- Closes a window in the back of a balance's plastic housing and carries the small USB board behind it. Plate and board go in together from outside, after the housing is on.
- Datum: centre of the USB type B socket, on the housing's outer face there; x to the right as seen from the front, z up.
- Window: x ±21, z ±12.
- Housing bosses for 2.9 mm tapping screws: (27, -14) and (-27, 8).
- The face lies in a recess that runs from x -37.7 to 41.7 and from z -22.7 to 15.7.
- Board: 40 x 22 mm, held by M3 screws at x ±15, z 0. Its near side is 13 mm inside the datum face. The socket, about 12 x 11 mm, points outward.
- Plugging in pushes the board inward; allow 35 N.
- Wiped with 70% ethanol.
- Yearly quantity 3,000.

The plug's push has to go from the board into the housing, across an open window. A flat 1 mm plate of 304 stainless does that, laser-cut without a press tool.

- **Outline:** 68 x 33 mm with 2 mm corners. It overlaps the window on all sides, though by only 1 mm at the top, so a push presses it onto the housing and the screws only hold it there.
- **Strength:** 35 N in the middle of the 24 mm window gives 35 x 24 / 4 = 210 N mm. Beside the socket opening and the standoff holes, 18.8 mm of sheet remains within the window: 210 / (18.8 x 1² / 6) = 67 MPa, well below yield.
- **Socket opening:** 14.8 x 14 mm leaves more than 1 mm round the socket.
- **Standoff holes:** two of 4.2 mm, 30 mm apart, take clinched M3 standoffs, so no screw heads show outside for the board. They are drilled after cutting, because clinching needs a closer hole than the laser leaves.
- **Screw holes:** 3.4 mm, at opposite corners.

The model, in CadQuery:

```python
"""USB plate.

x runs as in the brief and y is the brief's z, but the socket's centre lies at (8, 240).
z points into the housing: the plate's outer face is at z = 0, and the face at z = 1 lies on the housing.
"""

import cadquery as cq

SHEET = 1
CLEAR_M3 = 3.4
USB_AT = (8, 240)
USB_PLATE = (-24, 44, 220, 253)
USB_SCREWS = [(35, 226), (-19, 248)]
USB_POSTS = [(15, 0), (-15, 0)]
USB_STANDOFFS, USB_POST_D = [(USB_AT[0] + u, USB_AT[1] + v) for u, v in USB_POSTS], 4.2


def usb_plate_blank():
    u0, u1, v0, v1 = USB_PLATE
    panel = (
        cq.Workplane("XY")
        .center((u0 + u1) / 2, (v0 + v1) / 2)
        .rect(u1 - u0, v1 - v0)
        .extrude(SHEET)
        .edges("|Z")
        .fillet(2)
    )
    socket = (
        cq.Workplane("XY")
        .center(*USB_AT)
        .rect(2 * 7.4, 2 * 7)
        .extrude(SHEET)
        .edges("|Z")
        .fillet(0.5)
    )  # USB type B
    return (
        panel.cut(socket)
        .faces(">Z")
        .workplane(origin=(0, 0, SHEET))
        .pushPoints(USB_SCREWS)
        .hole(CLEAR_M3)
    )


blank = usb_plate_blank()

result = (
    blank.faces(">Z")
    .workplane(origin=(0, 0, SHEET))
    .pushPoints(USB_STANDOFFS)
    .hole(USB_POST_D)  # a clinched hole needs a drill's tolerance
)
```
